A generator set's engine and alternator stand on four rubber mounts, and this beam across the skid bears the front two, each loaded with 175 kg, or 175 x 9.81 x 2 = 3.4 kN when handling jolts reach 2 g. Measured from the middle of the rails' top plane, the rails reach from 309 to 400 mm out on either side, with 13.5 mm holes 342 mm out and 84 mm before and behind; the mounts' feet, 112 mm wide under bodies of 108 mm that narrow to 92 mm at their base, with two 11 mm holes 144 mm apart across the skid, sit 218 mm out and 40 mm up, between a fuel tank 17 mm below the plane and the engine's sump 91 mm above it. It works in a plant room, also takes the engine's earth cable on an M8 bolt, and is needed 400 times a year.

The beam has to bridge the gap between the rails and lift the mounts by 40 mm, so I fold both into one hat section. It is S235 sheet of 4.76 mm, laser cut and folded, 752 mm long and 40 mm high. Each mount's 3.4 kN acts 124 mm inside the rail holes: 3,400 x 124 / 15,200 mm³ = 28 MPa at 2 g. A flat strip of the same sheet, 208 mm wide, has only 785 mm³ and would yield at 537 MPa.

The top is 116 mm wide over its bends, 4 mm more than a mount's foot. Its flat is 94 mm wide: the foot's edges stand out 9 mm over the bends, but the mount's body, 92 mm across at its base, bears on the flat. A 46 mm brim on each side lies on the rails and takes their bolts. The 9 mm earth hole is 294 mm from the middle, inside the rail's edge, so that its nut hangs free; the coating is left off there. Each wall also has four 8 mm holes.

The model, in OpenSCAD:

```openscad
// Front cross member.

$fn = 96;

SIDES = [-1, 1];  // either way from the middle
RAIL_T = 4.76;
MEMBER_W = 116;
MEMBER_H = 40;
MEMBER_BRIM = 46;
MEMBER_Y = 376;
MEMBER_BOLTS = [for (a = SIDES, b = SIDES) [a * 84, b * 342]];
MEMBER_HOLE_D = 8;
MEMBER_HOLES = [for (s = SIDES, y = [110, 205]) [s * y, MEMBER_H / 2]];
MOUNT_PITCH = 144;
BOND_BOLT = [-84, -294];
bend_radius = 6;  // inside of the bends

// clearance holes for M8, M10 and M12
CLEARANCE_8 = 9;
CLEARANCE_10 = 11;
CLEARANCE_12 = 13.5;
mount_y = 218;

web = MEMBER_W / 2;
brim = web + MEMBER_BRIM;
eps = 0.01;

function arc(centre, r, from, to, n = $fn / 4) =
    [for (i = [0 : n]) let (a = from + (to - from) * i / n) centre + r * [cos(a), sin(a)]];

// Half of the hat section, from the middle of the top to the edge of the brim.
module half_section() {
    outer_r = bend_radius + RAIL_T;
    foot = [web + bend_radius, outer_r];
    shoulder = [web - outer_r, MEMBER_H - outer_r];
    polygon(concat(
        [[brim, RAIL_T]],
        arc(foot, bend_radius, 270, 180),
        arc(shoulder, outer_r, 0, 90),
        [[-eps, MEMBER_H], [-eps, MEMBER_H - RAIL_T]],
        arc(shoulder, bend_radius, 90, 0),
        arc(foot, outer_r, 180, 270),
        [[brim, 0]]
    ));
}

module folded_sheet() {
    rotate([90, 0, 0])
        linear_extrude(2 * MEMBER_Y, center = true) {
            half_section();
            mirror([1, 0]) half_section();
        }
}

// Upright holes through the sheet, up to height h.
module holes(d, h, centres) {
    for (c = centres)
        translate([c[0], c[1], -eps])
            cylinder(d = d, h = h + 2 * eps);
}

difference() {
    folded_sheet();
    holes(CLEARANCE_12, RAIL_T, MEMBER_BOLTS);
    holes(CLEARANCE_10, MEMBER_H,
          [for (s = SIDES, e = SIDES) [0, s * (mount_y + e * MOUNT_PITCH / 2)]]);
    holes(CLEARANCE_8, MEMBER_H, [BOND_BOLT]);
    for (c = MEMBER_HOLES)
        translate([0, c[0], c[1]])
            rotate([0, 90, 0])
                cylinder(d = MEMBER_HOLE_D, h = MEMBER_W + 2 * eps, center = true);
}
```
